This case holds the left wheel's gears and motor in a robot vacuum cleaner, and swings as its suspension arm. Datum: the wheel's axle, 9 mm outboard of the wheel's middle; places are (forward, up) in mm.

- Pivot pin Ø4 at (63, −11.5), between lugs 24 inboard and 2.3 outboard; drop 20°.
- Stops: a roof 25 up when raised; when dropped, the end of a slot in that roof, 37 forward. A switch feels the arm there.
- Motor inboard at (45, 11), spigot Ø6.2, two M2.5 screws 17 apart.
- Gear pins Ø2 at (40.1, −2.1) and (22.1, −1.5). Gears 23, 30 and 37 across, the last on the axle, lie 2 to 11 outboard; a screwed cover closes them in.
- Axle bush Ø10 x 6, from 4 inboard.
- The wheel's ring, Ø26.4 inside, ends 1 inboard.

Load 14 N at the tyre, 0.3 N m; hair and grit. 50,000 yearly.

Gear centres, bush and pivot should sit in one stiff piece, so I mould it in nylon with 30 % glass. The floor is 2 mm thick, and a wall follows the gears in one smooth outline, at least 0.7 mm clear of their teeth.

The pivot tube is Ø8 and fills the room between the lugs but for 0.3 mm at each end. That length, 25.7 mm with the floor, keeps the wheel from leaning. A gusset ties the tube to the floor.

The bush is pressed into a 9.91 mm seat and the pins into 1.98 mm blind holes. Four bosses take the cover's screws. The one at (−4, 22.6) has its top at 25 mm, so it is the upper stop too. A horn rises through the slot and meets its end when the wheel has dropped.

Round the axle a ring of Ø25, 3 mm high, reaches 2 mm into the wheel's ring, and hair has to turn two corners to get to the bush.

The part in CadQuery (millimetres):

```python
"""Left wheel case. From the datum x points forward and y up. The right case is drawn, with z outboard, and mirrored, so z points inboard in the result."""

import math
import cadquery as cq

WALL = 2
DRAFT, TALL_DRAFT = 1, 0.6  # degrees; walls up to 3 high have none
FILLET, THIN_FILLET = 1, 0.6  # in inside corners: half the wall; less at ribs and thin walls
SMALL_SCREW = (2.5, 1.75, 4.8)
WHEEL_STAGES = [(0.5, 12, 44), (0.6, 12, 48), (0.6, 14, 60)]  # 62.9 : 1
GEAR_ROOM = 9
PIN_D = 2
GEAR_GATE = 3.1
AXLE_GEAR_GATE = 7
SCAR_ROOM = (2, 0.5)  # width and depth of the groove in which a gate's scar runs
MOTOR_SEAT = WALL + 0.5
WHEEL_D = 65
AXLE_Z = WHEEL_D / 2
PIVOT, WHEEL_DROP = (63, -11.5), 20
PIVOT_TUBE = 8
PIVOT_BORE = 4.1
PIVOT_LENGTH = 23.7
WHEEL_MOTOR = (45, 11)
MOTOR_SCREW_R = 8.5
CASE_SCREWS = [(-4, 22.6), (-19.3, -11), (32, -19), (27, 19)]
HORN_STOP = 37
CASE_RIM = WALL + GEAR_ROOM
PIN_FLOOR = 0.8


def polar(r, angle, about=(0, 0)):
    return about[0] + r * math.cos(math.radians(angle)), about[1] + r * math.sin(math.radians(angle))


def bearing_of(a, b):
    return math.degrees(math.atan2(b[1] - a[1], b[0] - a[0]))


def turned(point, angle, about=(0, 0)):
    return polar(math.dist(point, about), bearing_of(about, point) + angle, about)


def meet(a, ra, b, rb, side):
    """The point ra from a and rb from b, to the left (1) or right (-1) of the line from a to b."""
    d = math.dist(a, b)
    return polar(ra, bearing_of(a, b) + side * math.degrees(math.acos((ra * ra + d * d - rb * rb) / (2 * ra * d))), a)


def lean(height, draft=TALL_DRAFT):
    return height * math.tan(math.radians(draft))


def level(z):
    return cq.Workplane("XY", origin=(0, 0, z))


def tangents(z, *wheels):
    """The outline that a band takes round circles (centre, radius), listed anticlockwise."""
    pairs = list(zip(wheels, [*wheels[1:], wheels[0]]))
    normals = [bearing_of(a, b) - math.degrees(math.acos((ra - rb) / math.dist(a, b))) for (a, ra), (b, rb) in pairs]
    band = level(z)
    for i, ((centre, r), start, end) in enumerate(zip(wheels, [normals[-1], *normals], normals)):
        first = polar(r, start, centre)
        band = band.lineTo(*first) if i else band.moveTo(*first)
        band = band.threePointArc(polar(r, start + (end - start) % 360 / 2, centre), polar(r, end, centre))
    return band.close()


def lead_in(d, at=(0, 0), size=0.4):
    return cq.Solid.makeCone(d / 2 + size, d / 2, size, cq.Vector(at[0], at[1], WALL), cq.Vector(0, 0, -1))


def centres(stage):
    module, pinion, wheel = stage
    return module * (pinion + wheel) / 2


def train(motor, stages, angle):
    """Where the four gears of a three-stage train stand, from the motor to the output at the origin."""
    second = polar(centres(stages[2]), angle)
    return [motor, meet(second, centres(stages[1]), motor, centres(stages[0]), -1), second, (0, 0)]


def motor_screws(places, r=MOTOR_SCREW_R):
    """Square to the line from the motor to its first gear."""
    return [polar(r, bearing_of(*places[:2]) + a, places[0]) for a in (90, -90)]


WHEEL_GEARS = train(WHEEL_MOTOR, WHEEL_STAGES, -4)


def scar_groove(at, gate=GEAR_GATE):
    """In the case, opposite the gate of the gear that turns there."""
    width, depth = SCAR_ROOM
    return level(WALL).pushPoints([at]).circle(gate + width / 2).circle(gate - width / 2).extrude(-depth)


def wheel_case_outline(by, z):
    motor, first, second, axle = WHEEL_GEARS
    return tangents(z, (axle, 19.4 + by), (second, 15.6 + by), (first, 12.3 + by), (motor, 11.6 + by))


def horn(height):
    """The arm's horn; with the wheel dropped it stands upright against the end of its slot."""
    low, top = 45 - AXLE_Z, 64 - AXLE_Z
    corners = [(HORN_STOP, low), (HORN_STOP + 8, low), (HORN_STOP + 5.5, top - 1), (HORN_STOP, top)]
    points = [turned(p, -WHEEL_DROP, PIVOT) for p in corners]
    return level(0).polyline(points).close().extrude(height).edges("|Z").fillet(0.8)


def make_right_wheel_case():
    motor, first, second, _ = WHEEL_GEARS
    root = (42, PIVOT[1] + 1)
    screws = motor_screws(WHEEL_GEARS)

    # floor, with the seat of the inner bush
    case = (
        wheel_case_outline(1.8, 0).extrude(WALL)
        .union(level(0).circle(7).extrude(-5.2, taper=DRAFT))
        .edges(cq.selectors.NearestToPointSelector((0, 0, 0)))
        .fillet(FILLET)
    )
    # labyrinth
    case = (
        case.union(level(0).circle(12.5).circle(11).extrude(-3))
        .edges("%CIRCLE")
        .filter(lambda e: abs(e.Center().z) < 0.01 and min(abs(e.radius() - 12.5), abs(e.radius() - 11)) < 0.01)
        .fillet(THIN_FILLET)
    )

    # wall, and the arms with a fillet where the wall stands on them
    wall = wheel_case_outline(1.8, WALL).extrude(GEAR_ROOM, taper=DRAFT)
    arms = tangents(0, (root, 6), (PIVOT, PIVOT_TUBE / 2)).extrude(WALL + 1).union(horn(WALL + 1))
    arms = (
        level(0).box(400, 400, WALL, centered=(True, True, False))
        .union(wall)
        .edges(cq.selectors.BoxSelector((-150, -150, WALL - 0.01), (150, 150, WALL + 0.01)))
        .fillet(0.8)
        .intersect(arms)
    )
    room = wheel_case_outline(0, CASE_RIM).extrude(-GEAR_ROOM, taper=DRAFT).faces("<Z").edges().fillet(0.8)
    case = (
        case.union(level(0).pushPoints(CASE_SCREWS).circle(SMALL_SCREW[2] / 2).extrude(WALL))
        .union(wall)
        .union(arms)
        .cut(room)
    )

    # case screws; their holes taper for the core pins and have their size halfway in
    case = case.union(
        level(WALL).pushPoints(CASE_SCREWS).circle(SMALL_SCREW[2] / 2).extrude(GEAR_ROOM, taper=DRAFT)
    ).cut(
        level(CASE_RIM).pushPoints(CASE_SCREWS).circle((SMALL_SCREW[1] + lean(8.5)) / 2).extrude(-8.5, taper=TALL_DRAFT)
    )

    # pivot tube and its gusset
    case = (
        case.union(level(0).pushPoints([PIVOT]).circle(PIVOT_TUBE / 2).extrude(-PIVOT_LENGTH, taper=DRAFT))
        .union(
            level(0)
            .center((root[0] + PIVOT[0] - 3) / 2, PIVOT[1])
            .rect(PIVOT[0] - 3 - root[0], 1.6)
            .extrude(-8, taper=DRAFT)
        )
        .cut(level(WALL).pushPoints([PIVOT]).circle(PIVOT_BORE / 2).extrude(-PIVOT_LENGTH - WALL))
    )

    # bore of the inner bush
    case = (
        case.cut(level(WALL).circle(9.91 / 2).extrude(-4 - WALL))
        .cut(cq.Workplane(obj=lead_in(9.91)))
        .cut(level(-4).circle(3.5).extrude(-2))
    )

    # motor seat
    case = (
        case.union(level(WALL).pushPoints(screws).circle(2.7).extrude(MOTOR_SEAT - WALL))
        .cut(level(0).pushPoints([motor]).circle(6.3 / 2).extrude(MOTOR_SEAT))
        .cut(level(0).pushPoints(screws).circle(2.7 / 2).extrude(MOTOR_SEAT))
    )

    # gear pins
    case = case.cut(level(WALL).pushPoints([first, second]).circle((PIN_D - 0.02) / 2).extrude(PIN_FLOOR - WALL))
    for at in (first, second):
        case = case.cut(cq.Workplane(obj=lead_in(PIN_D - 0.02, at, 0.3)))
    return case.cut(scar_groove(first)).cut(scar_groove((0, 0), AXLE_GEAR_GATE))


result = make_right_wheel_case().mirror("XY")
```
